In a toggle clamp's aluminium head, a guide roller runs mostly on an upper track. When the piston pulls the arm open, the roller is drawn down instead, and this piece is the lower track that catches it. The roller is 22 mm across and 10 mm wide, and its axis travels 81.2 mm in a straight line. The track's face must lie 11.1 mm below that axis, so that the roller is free when it runs on the upper track. Across the travel there is room from the roller's inner face to just past its outer face. A pocket up to 6 mm high and 115 mm long can be milled to suit. In case the arm sticks near its closed end, allow for 3.3 kN on the roller. The head is greased for life. Each clamp has two, so 4,000 a year.

A small steel roller on a line contact asks for a hard face, so the track is O1 tool steel, cut from plate, hardened and ground. It is a plain bar of 7 x 4.8 mm, which fits the pocket and needs no holes.

All four long edges are bevelled 0.8 mm so that the bar finds its slot. That leaves 5.4 mm of flat under the roller. At 3.3 kN the line load is 611 N/mm, and the contact pressure is 0.418 × √(611 × 206,000 / 11) = about 1,410 MPa, which hardened tool steel carries.

The length is 106.5 mm, 25 mm more than the travel, so the roller's line of contact stays clear of both ends. The bar is symmetrical, so one piece serves both sides of the clamp and either face can be the track.

The part in CadQuery (millimetres):

```python
"""Return strip."""

import cadquery as cq

RETURN_Y = 15.5
STRIP_END = 122
STRIP_T = 4.8
STRIP_LEG = 7
STRIP_BEVEL = 0.8

length = STRIP_END - RETURN_Y

plan = (
    cq.Workplane("XY")
    .box(STRIP_LEG, length, STRIP_T, centered=(True, False, False))
    .edges("|Z")
    .fillet(1)
)

part = (
    cq.Workplane("XY")
    .box(STRIP_LEG, 3 * length, STRIP_T, centered=(True, True, False))
    .edges("|Y")
    .chamfer(STRIP_BEVEL)
    .intersect(plan)
)

result = part
```
